A power supply's wire clamps each need a screw that turns in place and draws a threaded steel frame upwards. Measure from the top of the contact bar on which the tip stands, z = 0.

The frame's thread is M2.5 × 0.45 and 1.65 mm deep. It starts at z = 0.05 and climbs 3.5 mm. Above it, a plastic shelf spans z = 5.45 to 6.5 with a 2.8 mm hole. The well over the shelf is 4.15 mm in diameter. Two nibs, 3.75 mm apart, begin 1.6 mm above the shelf; the screw is snapped past them and must stay under them.

Fitters use a 0.6 × 3.5 mm blade, push with up to 100 N and tighten to 0.5 N·m, which loads the tip with about 1,000 N. The shelf has to take the push. Yearly need: 900,000.

The tip carries 1,000 N on a thread core of about 3 mm², or some 340 MPa in compression. Boron steel 23MnB4, hardened to class 10.9, has ample margin. Cold heading and thread rolling suit 900,000 a year.

The shank is 6.5 mm long, so the tip meets the bar as the head meets the shelf. The thread covers the first 6.05 mm. The frame climbs to z = 5.2, so it never reaches the run-out under the head.

The head is 4 mm across and 1.6 mm high. It turns freely in the 4.15 mm well, bears on the shelf round the 2.8 mm hole, and fits beneath the nibs. They overlap it by only 0.12 mm a side, which is a light hold. While engaged, the frame's thread keeps the screw from falling out, but it doesn't keep the head under the nibs: once the open frame rests on the bar, further unscrewing drives the head up against them and can force it past. Fitters must therefore stop unscrewing when the screw turns stiff.

The slot is nominally 0.6 mm wide, made 0.66 to 0.80 mm so that the blade enters, and 0.8 mm deep, half the head's height. A 0.1 mm chamfer breaks the top edge.

The model, in OpenSCAD:

```openscad
// Terminal screw.

$fn = 96;

screw_d = 2.5;
screw_l = 6.5;
screw_head = 4;
screw_head_h = 1.6;
slot_w = 0.6;
slot_h = 0.8;
head_chamfer = 0.1;
eps = 0.01;

module screw_body() {
    top = screw_l + screw_head_h;
    rotate_extrude()
        polygon([
            [0, 0],
            [screw_d / 2, 0],
            [screw_d / 2, screw_l],
            [screw_head / 2, screw_l],
            [screw_head / 2, top - head_chamfer],
            [screw_head / 2 - head_chamfer, top],
            [0, top]
        ]);
}

module slot() {
    translate([-screw_head / 2 - eps, -slot_w / 2, screw_l + screw_head_h - slot_h])
        cube([screw_head + 2 * eps, slot_w, slot_h + eps]);
}

difference() {
    screw_body();
    slot();
}
```
